Twenty circuit cards, 1.6 mm thick, 180 high and 0.3 kg each, stand at a pitch of 13.5 between two of these parts, whose card faces are 180.8 apart; 4,000 are needed a year. Cards are pushed in blind from the front, and guide pins centre them over the last millimetres at the rear.

The part ties together two steel side walls with inner faces 289 apart and 292 deep. Measured from its middle, a backplane is screwed to its rear with M3 screws at x 0, ±42, ±84 and ±126, 10.5 from the card face; a bar at the front uses the places at 0 and ±126. A 120 mm fan blows up through both parts. A van's jolts of 5 g put 300 N on the lower one, and bought guides are too dear.

At this number the guides have to come out of the sheet itself. The deck is 1.5 mm steel, punched on a turret that also raises lips 2.5 high along each slot. Front lips leave a gap of 2.2 mm, rear ones 2.6, since a card reaches those blind.

Ahead of them, slanted lead-ins at 25 degrees catch a card nearly 5 mm aside. Neighbouring lead-ins overlap and shut the lanes between slots; they are staggered front to back so that they don't collide. The openings left beside the 96 mm lips add up to 80 × 2.5 × 96 = 19,200 mm² for the air.

Flanges of 18 mm on all four edges give weld faces and stiffness. The front and rear ones alone would carry 300 N over 289 mm at 300 × 289 / 8 / (2 × 81) = 67 N/mm². Both have seven tapped M3 collars, for the backplane and the bar, and the same part turned over serves as ceiling. Zinc follows welding.

The model, in FreeCAD:

```python
"""Cage deck. The cards slide on z = 0 between lanced lips until the guide pins lift them; the openings beside the lips pass the air."""

import FreeCAD as App
import Part
from FreeCAD import Vector

T, BEND_R, NOTCH = 1.5, 2, 6  # sheet, inside radius, and how far flanges stop short of a corner
COLLAR = {3: 1.3, 5: 1.6}  # drawn out of the sheet round its threads
CAGE_W = 292
CAGE_D = 292
CARD_SLOTS = 20
CARD_PITCH = 13.5
GUIDE_L, GUIDE_H, GUIDE_GAP = 96, 2.5, {-58: 2.2, 58: 2.6}  # gap of the front and the rear lips, which a card finds blind
FLARE_L, FLARE_ANGLE, FLARE_GAP, FLARE_Y = 11.1, 25, 2, {-1: -123, 1: -110}  # lead-in left and right of each slot
DECK_FLANGE = 18
DECK_HOLE = 10.5
DECK_SCREW_X = [42 * k for k in range(-3, 4)]
SLOT_X = [CARD_PITCH * ((CARD_SLOTS - 1) / 2 - k) for k in range(CARD_SLOTS)]  # slot 1 is at the right


def rounded(half, length, top, radius):
    """A block from the flanges' lower edge up to top, with its two long upper edges rounded."""
    block = Part.makeBox(2 * half, length, DECK_FLANGE + top, Vector(-half, -length / 2, -DECK_FLANGE))
    edges = [
        e for e in block.Edges
        if abs(e.CenterOfMass.x) > half - 0.1 and e.CenterOfMass.z > top - 0.1
    ]
    return block.makeFillet(radius, edges)


def bent(half, length):
    """A strip of sheet with a flange bent down at both ends, reaching length / 2 to both sides of the XZ plane."""
    return rounded(half, length, 0, BEND_R + T).cut(rounded(half - T, length, -T, BEND_R))


def at(x, y):
    """A place on the deck, not turned."""
    return App.Placement(Vector(x, y, 0), App.Rotation())


def flare(x, side):
    """The rear end of a slot's lead-in, on its inner face. Two neighbours' lead-ins overlap, and shut the lane between their slots."""
    return App.Placement(
        Vector(x + side * FLARE_GAP / 2, FLARE_Y[side], 0),
        App.Rotation(Vector(0, 0, 1), side * FLARE_ANGLE),
    )


def lance(deck, openings, lips, length):
    """Cuts the openings through the sheet and raises the lips beside them."""
    opening = Part.makeBox(GUIDE_H, length, T, Vector(-GUIDE_H / 2, -length / 2, -T))
    lip = Part.makeBox(T, length, GUIDE_H, Vector(-T / 2, -length / 2, 0))
    deck = deck.cut([opening.transformed(p.toMatrix()) for p in openings])
    return deck.fuse([lip.transformed(p.toMatrix()) for p in lips]).removeSplitter()


deck = bent(CAGE_W / 2 - T, CAGE_D - 2 * NOTCH).fuse(
    bent(CAGE_D / 2, CAGE_W - 2 * T - 2 * NOTCH).rotated(Vector(0, 0, 0), Vector(0, 0, 1), 90)
).removeSplitter()

for middle, gap in GUIDE_GAP.items():
    openings = [at(u + side * (gap / 2 + T + GUIDE_H / 2), middle) for u in SLOT_X for side in (-1, 1)]
    lips = [at(u + side * (gap + T) / 2, middle) for u in SLOT_X for side in (-1, 1)]
    deck = lance(deck, openings, lips, GUIDE_L)

for side in (-1, 1):
    openings = [flare(u, side) * at(side * (T + GUIDE_H / 2), -FLARE_L / 2) for u in SLOT_X]
    lips = [flare(u, side) * at(side * T / 2, -FLARE_L / 2) for u in SLOT_X]
    deck = lance(deck, openings, lips, FLARE_L)

# tapped collars, drawn inwards from the front and the rear wall
collars = [
    Part.makeCylinder((3 + T) / 2, COLLAR[3], Vector(x, side * (CAGE_D / 2 - T), -DECK_HOLE), Vector(0, -side, 0))
    for side in (-1, 1)
    for x in DECK_SCREW_X
]
holes = [
    Part.makeCylinder(3 / 2, CAGE_D + 2, Vector(x, -CAGE_D / 2 - 1, -DECK_HOLE), Vector(0, 1, 0))
    for x in DECK_SCREW_X
]
deck = deck.fuse(collars).cut(holes).removeSplitter()

result = deck
Part.show(result)
```
